A tall tote rack weighing 115 kg laden is bolted to this deck on top of a mobile robot. From the floor midway between the wheels (front at −y), the deck lies at z 253 on four M8 posts at (±152, −174) and (±106, 156), and a mast foot is screwed up under it at (±50, 259) with M6. The rack's clamps take M6 screws at x ±120, 15 mm either side of y −240 and y 190; a front clamp presses with up to 730 N when the robot stops or is pushed. A plastic cover lies flat on top, held by M4 screws at x ±170, y −250, 0 and 250; inside it, under its rounded edge, there is room for end arcs of 329 mm and sides at ±204. The mast, 100 mm wide, rises behind y 281. Screws below at (±72, 305) and (±185, 115) are reached from above, under 12 mm plugs that reach 3 mm into the deck. 400 a year.

The clamps do not stand over the posts: the front ones are 66 mm further forward. So the deck works in bending, with 730 N × 66 mm = 48 N·m. On a strip 150 mm wide, 6.35 mm aluminium sees about 48 MPa. A 3 mm steel sheet would see over 200 MPa and weigh more, so I take the aluminium plate, laser-cut and anodised.

The cover has to lie flat, so post and mast-foot screws are countersunk. An M8 head needs 4.5 mm of depth, which this thickness gives. The rack's screws go into self-clinching steel nuts, since they are undone whenever the rack comes off. The cover's light M4 screws are tapped straight into the plate.

The outline follows the base with 328 mm end arcs and sides at ±203. A notch 104 mm wide lets the mast through, and four 14 mm holes clear the plugs and pass a driver.

The model, in build123d:

```python
"""Deck. The load deck: the rack's weight goes through it into the four posts. Here z = 0 is its underside, 253 above the floor."""

from build123d import *

CUT, KEEP = Mode.SUBTRACT, Mode.INTERSECT
HANG = (Align.CENTER, Align.CENTER, Align.MAX)
CLEAR = {3: 3.4, 4: 4.5, 5: 5.5, 6: 6.6, 8: 9}  # clearance holes
CLINCH = {4: 5.4, 5: 6.4, 6: 8.7}  # holes for self-clinching nuts
COUNTERSINK = {5: 11.2, 6: 13.5, 8: 18}  # for ISO 10642
THICK = 6.35
END_R, CORNER_R, SIDE_X = 343, 85, 218
COVER_SCREWS = [(x, y) for x in (-170, 170) for y in (-250, 0, 250)]
FRONT_POSTS, REAR_POSTS = [(-152, -174), (152, -174)], [(-106, 156), (106, 156)]
END_STANDOFFS, SIDE_STANDOFFS = [(-72, -305), (72, -305)], [(-185, -115), (185, -115)]
SHELL_SCREWS = END_STANDOFFS + SIDE_STANDOFFS
ACCESS_D = 12  # plugged holes in the cover, over the screws below
MAST_W = 100
MAST_FRONT = 281
FOOT_DECK_SCREWS = [(-50, 259), (50, 259)]
BEARER_X = 95
CLAMP_YS = (-240, 190)
CLAMP_SCREW_Y = 15
CLAMP_SCREW_X = 25


def opposite(points):
    """The same places at the other end of the robot."""
    return [(-x, -y) for x, y in points]


def holes(plane, points, d, depth=None):
    """Drills into the part that is being built: right through, or so deep below the plane."""
    with Locations(plane), Locations(*points):
        Cylinder(d / 2, depth or 2000, align=HANG if depth else (Align.CENTER,) * 3, mode=CUT)


def oblong(w, h, r=0, x=0, y=0):
    with BuildSketch() as s, Locations((x, y)):
        RectangleRounded(w, h, r) if r else Rectangle(w, h)
    return s.sketch


def plan(inset=0):
    """The robot base's outline, drawn in by so much."""
    with BuildSketch() as s:
        Circle(END_R - inset)
        Rectangle(2 * (SIDE_X - inset), 3 * END_R, mode=KEEP)
        fillet(s.vertices(), CORNER_R - inset)
    return s.sketch


POSTS = FRONT_POSTS + REAR_POSTS
CLAMP_SCREWS = [(s * (BEARER_X + CLAMP_SCREW_X), y + k * CLAMP_SCREW_Y) for s in (-1, 1) for y in CLAMP_YS for k in (-1, 1)]

with BuildPart() as p:
    with BuildSketch():
        add(plan(15))
        add(oblong(MAST_W + 4, 100, 4, 0, MAST_FRONT + 49), mode=CUT)
    extrude(amount=THICK)
    holes(Plane.XY, POSTS, CLEAR[8])
    holes(Plane.XY, FOOT_DECK_SCREWS, CLEAR[6])
    with Locations(Plane.XY.offset(THICK)):
        with Locations(*POSTS):
            CounterSinkHole(CLEAR[8] / 2, COUNTERSINK[8] / 2, counter_sink_angle=90)
        with Locations(*FOOT_DECK_SCREWS):
            CounterSinkHole(CLEAR[6] / 2, COUNTERSINK[6] / 2, counter_sink_angle=90)
    holes(Plane.XY, CLAMP_SCREWS, CLINCH[6])
    holes(Plane.XY, opposite(SHELL_SCREWS), ACCESS_D + 2)
    holes(Plane.XY, COVER_SCREWS, 4)

result = p.part
```
